Datum: the shaft's axis and the motor shield's rear face.

- Encloses the front of an encoder in a servo drive's body, and carries the electronics behind it.
- Fits between the shield and a ring whose face is 23.8 mm behind it. Each has stops 0.8 mm high and 5.4 mm across, at ±23 mm both ways, and centring lips reaching 25.35 mm from the axis at the middle of each side.
- Four M3 screws run through at ±23 mm and clamp it.
- Both neighbours are 57.2 mm square with 3 mm corner cuts; flat gaskets need a land from 25.8 mm outward.
- The encoder is 46 mm across. Leads of 2 mm pass above it.
- A second tube in the body, 32.7 mm long, has its screws at ±19.2 mm; a shared section would save a tool.
- IP54. 8,000 a year.

The space between the stops is 23.8 - 2 × 0.8 = 22.2 mm, and that is the length. The section is the same from end to end, so I extrude it in 6063-T6, saw it, paint it and then face both ends, so that the stops meet bare metal. There is no draft to take room from the encoder.

The outside follows the neighbours. The wall is 3 mm, which gives the gaskets their land and leaves 0.25 mm of play round the lips. Beside the encoder there is 2.6 mm, and the leads run in the wider space toward one upper corner.

A rib in each corner carries the screw passages, 3.5 mm for M3. I put in both sets, at ±23 and ±19.2 mm, so the section also serves the longer tube; here the inner four stay empty. The rib ends 23.75 mm from the axis, 0.75 mm clear of the encoder, with 1.65 mm of metal round the inner hole. The stops press on these ribs, so the clamping force runs straight along them.

The model, in FreeCAD:

```python
"""Front tube. Its front end lies at z = 0, 0.8 mm behind the shield's rear face, and z runs rearward; SEAMS alone counts from the motor's flange face."""

import math
import FreeCAD as App
import Part
from FreeCAD import Vector

FRAME = 57.2
HALF = FRAME / 2
SEAMS = (77, 100, 110, 143.5)  # rear shield, front tube, spacer ring, rear tube, housing
GASKET_GAP = 0.8
WALL = 3
ROOM = HALF - WALL
CORNER_CUT = 3
RING_SCREW = 23
HOUSING_SCREW = 19.2
RIB_HALF = 3.4


def turned(point, degrees):
    """A point, or a corner with its radius, turned about the origin."""
    c, s = math.cos(math.radians(degrees)), math.sin(math.radians(degrees))
    return (point[0] * c - point[1] * s, point[0] * s + point[1] * c, *point[2:])


def around(points, count=4):
    return [turned(p, k * 360 / count) for k in range(count) for p in points]


def outline(corners):
    """A face from corners (x, y, radius)."""
    arcs = []
    for before, corner, after in zip(corners[-1:] + corners[:-1], corners, corners[1:] + corners[:1]):
        at, radius = Vector(corner[0], corner[1], 0), corner[2]
        back = (Vector(before[0], before[1], 0) - at).normalize()
        on = (Vector(after[0], after[1], 0) - at).normalize()
        half = back.getAngle(on) / 2
        run = radius / math.tan(half)
        middle = at + (back + on).normalize() * (radius / math.sin(half) - radius)
        arcs.append((at + back * run, middle, at + on * run))
    edges = []
    for arc, following in zip(arcs, arcs[1:] + arcs[:1]):
        edges.append(Part.Arc(*arc).toShape())
        edges.append(Part.LineSegment(arc[2], following[0]).toShape())
    return Part.Face(Part.Wire(edges))


def cut_square(half, cut, radius):
    return around([(half, half - cut, radius), (half - cut, half, radius)])


RING_SCREWS = around([(RING_SCREW, RING_SCREW)])
HOUSING_SCREWS = around([(HOUSING_SCREW, HOUSING_SCREW)])
TUBE_OUTLINE = cut_square(HALF, CORNER_CUT, 0.8)
RIB_TIP, RIB_FOOT = HOUSING_SCREW * math.sqrt(2) - RIB_HALF, ROOM - RIB_HALF * math.sqrt(2)
TUBE_ROOM = around([(ROOM, RIB_FOOT, 1.2), turned((RIB_TIP, -RIB_HALF, 3.2), 45), turned((RIB_TIP, RIB_HALF, 3.2), 45), (RIB_FOOT, ROOM, 1.2)])
FRONT_TUBE_L = SEAMS[1] - SEAMS[0] - GASKET_GAP
TUBE_HOLE_D = 3.5
length = FRONT_TUBE_L

tube = outline(TUBE_OUTLINE).extrude(Vector(0, 0, length))
room = outline(TUBE_ROOM).extrude(Vector(0, 0, length))
holes = [Part.makeCylinder(TUBE_HOLE_D / 2, length, Vector(x, y, 0)) for x, y in RING_SCREWS + HOUSING_SCREWS]

result = tube.cut([room] + holes)
Part.show(result)
```
